- Fills the gap between a flat panel carrier and the conical wall of a buoy's hood.
- Datum: the carrier's underside, z = 0, x across, y up the slope; the cone's skin lies 10.5 mm below it on the line x = 0.
- Cone: 60° to the horizontal, 226 mm radius at its foot; y = 0 lies 141 mm up the slope.
- M4 studs pass at (0, -80) and (0, 17) and draw carrier and wall together.
- Round each stud, against the skin, lies a rubber washer 9 mm across and 2 mm thick, to be squeezed to 1.5 mm.
- Carrier: a 34 mm wide bar across each stud, joined by a 12 mm spine.
- Outdoors, in sun and spray; 250 needed a year.

One side is flat and the other follows a cone whose curvature changes up the slope, so the two ends differ. Printing gives that shape directly. ASA withstands the sun, and the flat face makes the print bed.

Material goes where the studs clamp: a rib 70 x 10 mm under each bar, with a 17 mm boss round the stud. The ribs are 10.5 mm deep in the middle. At their ends, where the cone falls away, they are about 13 mm deep at the lower stud and 14 mm at the upper, so the carrier can't rock.

A pocket 11.5 mm wide and 1.5 mm deep in each boss houses the rubber washer. The boss meets the skin when the rubber is squeezed by a quarter, so the nut can't crush it. A 2 mm web joins the ribs into one piece. The ribs' ends stay open. Cheeks up from the lower rib would carry nothing, and would close its ends, so that up to about 7 mL of water could stand above it. With open ends, water runs off round them, where the cone falls away.

The model, in CadQuery:

```python
"""Saddle. A rib under each bar of the carrier, hollow on the cone, and a web between them; z = 0 is the flat face."""

import math
import cadquery as cq

CLEAR = {3: 3.4, 4: 4.5, 5: 5.5, 6: 6.6}
RUBBER_GAP = 1.5
STUD_SEAL_ROOM = 11.5
HOOD_T = 3
CONE_R, SLOPE, CONE_H = 226, 60, 263
PANEL_UP, PANEL_OUT = 141, 13.5  # its middle along the slope, its back above the cone
CLIP_Y = (-80, 17)
CARRIER_T = 3
SPINE_W = 12
SADDLE_W, SADDLE_RIB, SADDLE_WEB, SADDLE_BOSS_D = 70, 10, 2, 17


def on_cone(up, out=0):
    """A place on the hood's skin: y runs up the slope, z points out."""
    return (
        cq.Location((0, -CONE_R, HOOD_T))
        * cq.Location((0, 0, 0), (1, 0, 0), SLOPE)
        * cq.Location((0, up, out))
    )


def hood_body():
    """All that lies under the hood's skin, from the foot of the cone to its top."""
    top_r, top = CONE_R - CONE_H / math.tan(math.radians(SLOPE)), HOOD_T + CONE_H
    return (
        cq.Workplane("XZ")
        .polyline([(0, HOOD_T), (CONE_R, HOOD_T), (top_r, top), (0, top)])
        .close()
        .revolve(360, (0, 0, 0), (0, 1, 0))
    )


SADDLE_OUT = PANEL_OUT - CARRIER_T

clips = [(0, y) for y in CLIP_Y]

# the stud's seal lies here, on the hood's wet side
seal_rooms = (
    cq.Workplane("XY", origin=(0, 0, RUBBER_GAP - SADDLE_OUT))
    .pushPoints(clips)
    .circle(STUD_SEAL_ROOM / 2)
    .extrude(-SADDLE_OUT)
)

saddle = (
    cq.Workplane("XY")
    .pushPoints(clips)
    .rect(SADDLE_W, SADDLE_RIB)
    .extrude(-2 * SADDLE_OUT)
    .edges("|Z")
    .fillet(3)
    .pushPoints(clips)
    .circle(SADDLE_BOSS_D / 2)
    .extrude(-2 * SADDLE_OUT)
    .pushPoints([(0, sum(CLIP_Y) / 2)])
    .rect(SPINE_W, CLIP_Y[1] - CLIP_Y[0])
    .extrude(-SADDLE_WEB)
    .pushPoints(clips)
    .hole(CLEAR[4])
    .cut(seal_rooms)
    .cut(hood_body().val().moved(on_cone(PANEL_UP, SADDLE_OUT).inverse))
)

result = saddle
```
